In a chessboard with a belt drive, a motor at the front and an idler at the back are pulled toward each other. One member on each side must hold them apart. 2,000 a year, left and right alike if possible.

Datum: the line of its fixing threads, on the bed's upper face, midway along the board; y runs back.

- Bed threads: M3 at y = -125, 232 and 248.
- The motor's bracket has a flat upright leg, 4.8 mm outboard of the line, with M3 nuts at y = -249 and -221, 4.8 mm up.
- An M3 jack screw pushes the tensioner outward at y = 205, 3 mm up, with up to 20 N. It needs a thread here.
- Belt pull: 24 N at rest, 61 N with the drive stalled, acting 32 mm outboard and 21.7 mm up.
- A moving bridge passes 13 mm above the bed; screw heads count.

This is a strut with an offset load, so it needs bending stiffness both ways and flat faces to bolt to. Square aluminium bar has both as bought: 9.525 mm 6061-T6, sawn to 508 mm, then drilled and tapped in a jig.

Half the bar's width is 4.76 mm, so its side meets the bracket's leg. With a low screw head on top it stands about 11.2 mm high, under the bridge's 13 mm.

The weakest section is at the jack screw's hole. Stalled, 61 N acts 32 mm to the side and 17 mm above the bar's middle: 61 x 32 / 99 + 61 x 17 / 96 + 61 / 62 = 32 MPa, about a ninth of the alloy's yield.

Three 3.4 mm holes go down to the bed, and two go across for the bracket at half height. One M3 thread takes the jack screw. Every hole goes right through and none is countersunk, so one part fits both sides.

The model, in build123d:

```python
"""Side bar."""

from build123d import *

FOOT_H = 2
TRAY_T = 2.5
FLOOR = FOOT_H + TRAY_T
M3_CLEAR = 3.4
BED_T = 6.35
BED_BACK = 254
BED_TOP = FLOOR + BED_T
ARM_Y = (-125, 237)
BAR = 9.525
BAR_SCREWS = [ARM_Y[0], 232, 248]
MOTOR_H = 20
MOTOR_GAP = 1.5
MOTOR_AT, MOTOR_FACE = 235, FLOOR + MOTOR_GAP + MOTOR_H
BRACKET_NUTS = [(y, BED_TOP + BAR / 2 - MOTOR_FACE) for y in (-14, 14)]
REAR_AT = 249
JACK_SCREW = (REAR_AT - 44, 3, 16)
LOW = (Align.CENTER, Align.CENTER, Align.MIN)


def bar_cross_holes():
    """(y, height) of the motor bracket's screws."""
    return [(y - MOTOR_AT, BAR / 2) for y, _ in BRACKET_NUTS]


with BuildPart() as bar:
    Box(BAR, 2 * BED_BACK, BAR, align=LOW)
    with Locations(*[(0, y, BAR) for y in BAR_SCREWS]):
        Hole(M3_CLEAR / 2)
    with Locations(*[Plane.YZ * Pos(*p) for p in bar_cross_holes()]):
        Hole(M3_CLEAR / 2)
    with Locations(Plane.YZ * Pos(*JACK_SCREW[:2])):
        Hole(1.5)

result = bar.part
```
